Compressed air has to cross the joint between two plates that are coupled and parted by hand. Four of these tubes do it, one for each line. Datum: the joint face.
- Fixed side: 6 H7 seat, 5 mm deep, with a 5 mm air way below it; must be tight without a thread
- Loose side: 6 H7 socket, 6 mm deep, whose first 0.9 mm is a widening lead-in where a ring can't seal
- Seal: bought O-ring, 4.2 x 1 mm, changed by hand
- The plates are located to a few microns by other parts, which this one must not disturb
- 6 bar, dry air, 25,000 couplings
- 3,200 a year

At 6 bar the air pushes with only 17 N, so strength hardly matters here. I turn the spigot from 7075 bar and anodise it. The shank is 6.03 mm, pressed into its seat with sealant, and a slim 0.6 mm lead guides it in.

The nose is 5.9 mm, leaving 0.05 mm all round in the socket. As long as seat and socket line up within that, it doesn't compete with the parts that locate the plates; the rubber takes up the difference. The O-ring groove begins 1 mm above the joint, past the 0.9 mm lead-in. It is 1.3 mm wide, and its 4.4 mm floor squeezes the stretched cord by about 18 %.

A 2.5 mm bore leaves 0.95 mm of wall under the groove. The nose is 3 mm high, enough for the groove and a chamfered tip.

The part in build123d (millimetres):

```python
"""Air spigot. z = 0 is the joint face, with the nose above it and the shank below."""

import math
from build123d import *

SPIGOT_SEAT_D = 6  # H7
SPIGOT_SEAT_DEPTH = 5
SOCKET_D = 6  # H7
SPIGOT_SHANK_D = SPIGOT_SEAT_D + 0.03  # pressed in with sealant
SPIGOT_D = SOCKET_D - 0.1
SPIGOT_H = 3
SPIGOT_BORE = 2.5
SPIGOT_CHAMFER = 0.4
SPIGOT_LEAD = 0.6
PRESS_LEAD_ANGLE = 15
CORD = 1  # of the O-ring
RING_GROOVE_D = 4.4  # squeezes the stretched cord by 18 %
RING_GROOVE_W = 1.3
RING_GROOVE_Z = 1  # the ring seals beyond the socket's lead-in
UPRIGHT = (Align.CENTER, Align.CENTER, Align.MIN)

lead = SPIGOT_LEAD * math.tan(math.radians(PRESS_LEAD_ANGLE))
with BuildPart() as spigot:
    Cylinder(SPIGOT_D / 2, SPIGOT_H, align=UPRIGHT)
    chamfer(spigot.edges().sort_by(Axis.Z)[-1], SPIGOT_CHAMFER)
    with BuildSketch(Plane.XZ):  # shank
        Polygon((0, 0), (0, -SPIGOT_SEAT_DEPTH), (SPIGOT_SHANK_D / 2 - lead, -SPIGOT_SEAT_DEPTH),
                (SPIGOT_SHANK_D / 2, SPIGOT_LEAD - SPIGOT_SEAT_DEPTH), (SPIGOT_SHANK_D / 2, 0), align=None)
    revolve(axis=Axis.Z)
    with BuildSketch(Plane.XZ):  # O-ring groove
        with Locations((RING_GROOVE_D / 2, RING_GROOVE_Z)):
            Rectangle(CORD, RING_GROOVE_W, align=Align.MIN)
    revolve(axis=Axis.Z, mode=Mode.SUBTRACT)
    with Locations((0, 0, SPIGOT_H)):
        CounterSinkHole(SPIGOT_BORE / 2, SPIGOT_BORE / 2 + SPIGOT_CHAMFER, SPIGOT_H + SPIGOT_SEAT_DEPTH, 90)

result = spigot.part
```
